A 60 mm servo motor stands upright on a steel shelf and drives a toothed belt that runs just below. Your part carries the motor and lets a fitter tension the belt. Datum: the motor's axis in mid-position, at the shelf's top.

- Motor: 50 pilot, four M5 screws on a 70 circle, 8 mm flange, shaft down.
- Shelf: an open well 132 wide under the motor, and an M8 thread 80 to each side.
- Travel: 6 mm each way, fore and aft.
- Behind: a fixed steel foot starts 40.4 from the axis.
- In front: a 6 mm thick lug has its near face 57.6 away; an M5 x 25 screw through it, 5 above the shelf, pulls the part forward.

The belt pulls rearward with up to 400 N. The vehicle works indoors. 60 a year.

The fixed foot limits the rear edge: 40.4 less 6 of travel leaves 34.4, so the plate ends 34 behind the axis. In front it reaches 46, which leaves 5.6 mm to the lug at full travel. It is 188 wide, to bridge the well and rest on the shelf under both M8 screws.

I choose 10 mm 6061. The motor's M5 screws then get 8 mm of thread or more with no nuts in the well, and the tension screw's M5 thread fits in the front edge with 2.5 mm of metal above and below. In mid-position the screw holds by 25 - 6 - 11.6 = 7.4 mm. The thread is 14 deep, so the screw can still draw the plate the full 6 mm forward.

The slots are 9 wide and 21 long, which gives an M8 screw the 6 mm each way. The laser cuts the outline. The pilot bore, slots and motor threads are milled, as the motor's position depends on them. The plate is anodised with the threads masked.

The part in OpenSCAD (millimetres):

```openscad
// Motor plate. Slides on the shelf in front of the fixed foot to tension the belt; the origin lies on the motor's axis

$fn = 96;
eps = 0.01;

PITCH_M5 = 0.8;
CLEAR_M8 = 9;
LEAD_IN = 0.5;
MOTOR_PILOT = 50;
MOTOR_PCD = 70;
MOTOR_PLATE_X = [-46, 34];
MOTOR_PLATE_HALF = 94;
MOTOR_PLATE_T = 10;
MOTOR_SLOT = 12;
MOTOR_SLOT_Y = 80;
MOTOR_HOLE = 5;
CORNER_R = 8;
PILOT_FN = 192;

// Points on a bolt circle.
module ring(diameter, count = 4, start = 45) {
    for (k = [0 : count - 1])
        rotate(start + 360 * k / count)
            translate([diameter / 2, 0])
                children();
}

// Blind thread along z, with the tap drill three pitches deeper.
module tapped(m, pitch, depth) {
    translate([0, 0, -eps]) {
        cylinder(d = m, h = depth + eps);
        cylinder(d = m - pitch, h = depth + 3 * pitch + eps);
    }
}

// Chamfers the mouth of a bore that opens upwards at z = 0.
module lead_in(d) {
    translate([0, 0, -LEAD_IN - eps])
        cylinder(r1 = d / 2 - eps, r2 = d / 2 + LEAD_IN + eps, h = LEAD_IN + 2 * eps);
}

// Slot along x, with its length taken between the end centres.
module slot(length, width) {
    hull()
        for (side = [-1, 1])
            translate([side * length / 2, 0])
                circle(d = width);
}

module outline() {
    offset(r = CORNER_R)
        offset(delta = -CORNER_R)
            translate([MOTOR_PLATE_X[0], -MOTOR_PLATE_HALF])
                square([MOTOR_PLATE_X[1] - MOTOR_PLATE_X[0], 2 * MOTOR_PLATE_HALF]);
}

TENSION_THREAD = 14;

module plate() {
    difference() {
        linear_extrude(MOTOR_PLATE_T)
            difference() {
                outline();
                for (side = [-1, 1])
                    translate([0, side * MOTOR_SLOT_Y])
                        slot(MOTOR_SLOT, CLEAR_M8);
                circle(d = MOTOR_PILOT, $fn = PILOT_FN);
                ring(MOTOR_PCD)
                    circle(d = MOTOR_HOLE);
            }
        translate([0, 0, MOTOR_PLATE_T])
            lead_in(MOTOR_PILOT, $fn = PILOT_FN);
        translate([MOTOR_PLATE_X[0], 0, MOTOR_PLATE_T / 2])
            rotate([0, 90, 0])
                tapped(5, PITCH_M5, TENSION_THREAD);
    }
}

plate();
```
